- Carries the tool on a robot arm's last joint, and houses its electronics.
- Datum: the joint's end face, 80 mm across. Its socket is 66 mm wide and 11.5 mm deep, with 12 radial holes for M3 countersunk screws 8 mm in, the first at 15°. A 3.2 mm dowel hole lies at radius 36, at 30°.
- Tools fit ISO 9409-1-50-4-M6.
- Inside: a round board 54 mm across, with three M2.5 screws on a 47 mm circle and plugs on both faces.
- On the side: an M8 connector (thread M10 × 0.75) and two push buttons (M12 × 0.75). Each has a 14 mm collar and reaches 15 mm behind its seat.
- Load: 12 kg, centred 100 mm beyond the tool face; 82 N m peak twist.
- Coolant splashes, frequent tool changes.
- 500 a year.

Nearly every face here is round about one axis, and the tool's seats must run true to the spigot. The part is therefore turned from 6061-T6 bar, then drilled and tapped. Anodising protects it against coolant and tool changes.

The spigot is 65.95 mm across, with a wall of 5 mm for the M3 threads. At peak twist each screw takes 82 / (12 × 0.033) = 207 N. The dowel is pressed into the spigot's shoulder.

The board lies on a ledge 4 mm below the datum, above a pocket 40 mm wide that holds the lower plugs and their wires. The pocket stops 5 mm short of the tool's centring recess. The body is 81 mm across, so 20.5 mm of wall surrounds the pocket and gives the side fittings 10 mm of thread. Flat 15 mm spot faces seat their collars. The tool face stands 34 mm from the datum, with M6 threads 8 mm deep.

The part in CadQuery (millimetres):

```python
"""Tool flange."""

import cadquery as cq

LEAD = 0.5  # lead-in chamfer
SPIGOT_LEAD = 1  # clears the round in a socket's corner
EDGE = 0.3  # broken edge
PITCH = {2: 0.4, 2.5: 0.45, 3: 0.5, 4: 0.7, 5: 0.8, 6: 1, 8: 1.25, 10: 1.5}
REAM_STOCK = 0.2
DRILL_POINT = 0.3  # height of a 118 degree point, in diameters

# coupling: a spigot in a socket, with a ring of radial screws under the band
RING_W = 4.5
BAND_W = 7
SPIGOT_R = 33
SPIGOT_L = 11.2
SPIGOT_PLAY = 0.025  # a side, off the spigot
NECK_R = 28  # inside the spigot
JOINT_SCREW = 3
JOINT_SCREWS = 12
JOINT_SCREW_Z = RING_W + BAND_W / 2
KEY_D, KEY_L, KEY_R = 3, 8, 36  # a dowel in the shoulder, so that it fits one way only
SMALL_SCREW = 2.5

TOOL_R = 40.5
TOOL_BODY, TOOL_L = 27, 34
TOOL_BOSS_D = 63
TOOL_PCD, TOOL_SCREW, TOOL_THREAD = 50, 6, 8
TOOL_RECESS_D, TOOL_RECESS, TOOL_PIN_D, TOOL_PIN_DEPTH = 31.5, 6, 6, 7
TOOL_LEDGE, TOOL_POCKET_R, TOOL_POCKET = 4, 20, 23
TOOL_BOARD_SCREW_R = 23.5
TOOL_BOARD_THREAD = 5
TOOL_SIDE_Z = -14  # socket and buttons
TOOL_SPOT_D, TOOL_SPOT_R = 15, 38.5  # their spot faces
SOCKET_THREAD, BUTTON_THREAD, FINE_PITCH, SIDE_THREAD_L = 10, 12, 0.75, 10
BUTTON_ANGLE = 145  # each side of the socket


def revolved(*corners):
    """A round piece about Z, from the (r, z) corners of its half section."""
    return cq.Workplane("XZ").polyline(corners).close().revolve()


def placed(places, tool):
    """The tool at each of a workplane's points."""
    return places.eachpoint(lambda place: tool.val().moved(place), True)


def drilled_depth(d, thread):
    return thread + 3 * PITCH[d]


def blind_thread(d, thread):
    """What tap drill and tap take out, from z = 0 down."""
    core, depth = d - PITCH[d], drilled_depth(d, thread)
    return revolved((0, 0), (d / 2, 0), (d / 2, -thread), (core / 2, -thread), (core / 2, -depth), (0, -depth - DRILL_POINT * core))


def blind_pin_hole(d, depth):
    """What drill and reamer take out, from z = 0 down."""
    core = d - REAM_STOCK
    return revolved((0, 0), (d / 2, 0), (d / 2, -depth), (core / 2, -depth), (core / 2, -depth - 1), (0, -depth - 1 - DRILL_POINT * core))


def key_hole():
    """What the jig takes out for the dowel's seat, from z = 0 down."""
    r, depth = KEY_D / 2, KEY_L / 2 + LEAD
    return revolved((0, 0), (r, 0), (r, -depth), (0, -depth - DRILL_POINT * (KEY_D - REAM_STOCK)))


def side_hole(thread, angle):
    """Spot face, thread and core hole of the socket or a button."""
    core, depth = thread - FINE_PITCH, TOOL_SPOT_R - TOOL_POCKET_R + 2
    above = TOOL_R - TOOL_SPOT_R + 1
    return (
        revolved((0, above), (TOOL_SPOT_D / 2, above), (TOOL_SPOT_D / 2, 0), (thread / 2, 0),
                 (thread / 2, -SIDE_THREAD_L), (core / 2, -SIDE_THREAD_L), (core / 2, -depth), (0, -depth))
        .rotate((0, 0, 0), (0, 1, 0), 90)
        .translate((TOOL_SPOT_R, 0, TOOL_SIDE_Z))
        .rotate((0, 0, 0), (0, 0, 1), angle)
    )


spigot_fit = SPIGOT_R - SPIGOT_PLAY
face, boss_r, recess_r = -TOOL_L, TOOL_BOSS_D / 2 - 0.01, TOOL_RECESS_D / 2
flange = revolved(
    # up the outside of the coupling spigot and over its end
    (spigot_fit, 0),
    (spigot_fit, SPIGOT_L - SPIGOT_LEAD), (spigot_fit - SPIGOT_LEAD, SPIGOT_L),
    (NECK_R + LEAD, SPIGOT_L), (NECK_R, SPIGOT_L - LEAD),
    # ledge and pocket
    (NECK_R, -TOOL_LEDGE),
    (TOOL_POCKET_R + EDGE, -TOOL_LEDGE), (TOOL_POCKET_R, -TOOL_LEDGE - EDGE),
    (TOOL_POCKET_R, -TOOL_POCKET),
    (0, -TOOL_POCKET),
    # recess and boss
    (0, face + TOOL_RECESS),
    (recess_r, face + TOOL_RECESS),
    (recess_r, face + LEAD), (recess_r + LEAD, face),
    (boss_r - 1, face), (boss_r, face + 1),
    # body
    (boss_r, -TOOL_BODY),
    (TOOL_R - 1.5, -TOOL_BODY), (TOOL_R, -TOOL_BODY + 1.5),
    (TOOL_R, -LEAD), (TOOL_R - LEAD, 0),
)

# tool screws and pin
tool_face = cq.Plane(origin=(0, 0, face), xDir=(1, 0, 0), normal=(0, 0, -1))
flange = flange.cut(placed(cq.Workplane(tool_face).polarArray(TOOL_PCD / 2, 45, 360, 4), blind_thread(TOOL_SCREW, TOOL_THREAD)))
flange = flange.cut(placed(cq.Workplane(tool_face).pushPoints([(TOOL_PCD / 2, 0)]), blind_pin_hole(TOOL_PIN_D, TOOL_PIN_DEPTH)))

# board screws
ledge = cq.Workplane("XY", origin=(0, 0, -TOOL_LEDGE))
flange = flange.cut(placed(ledge.polarArray(TOOL_BOARD_SCREW_R, 60, 360, 3), blind_thread(SMALL_SCREW, TOOL_BOARD_THREAD)))

# socket and buttons
for thread, angle in ((SOCKET_THREAD, 0), (BUTTON_THREAD, BUTTON_ANGLE), (BUTTON_THREAD, -BUTTON_ANGLE)):
    flange = flange.cut(side_hole(thread, angle))

# coupling screws
joint_hole = cq.Workplane("YZ", origin=(-1, 0, JOINT_SCREW_Z)).circle(JOINT_SCREW / 2).extrude(SPIGOT_R - NECK_R + 2)
flange = flange.cut(placed(cq.Workplane("XY").polarArray(NECK_R, 180 / JOINT_SCREWS, 360, JOINT_SCREWS), joint_hole))

# the coupling's dowel, midway between two screws
flange = flange.cut(key_hole().translate((KEY_R, 0, 0)).rotate((0, 0, 0), (0, 0, 1), 360 / JOINT_SCREWS))

result = flange
```
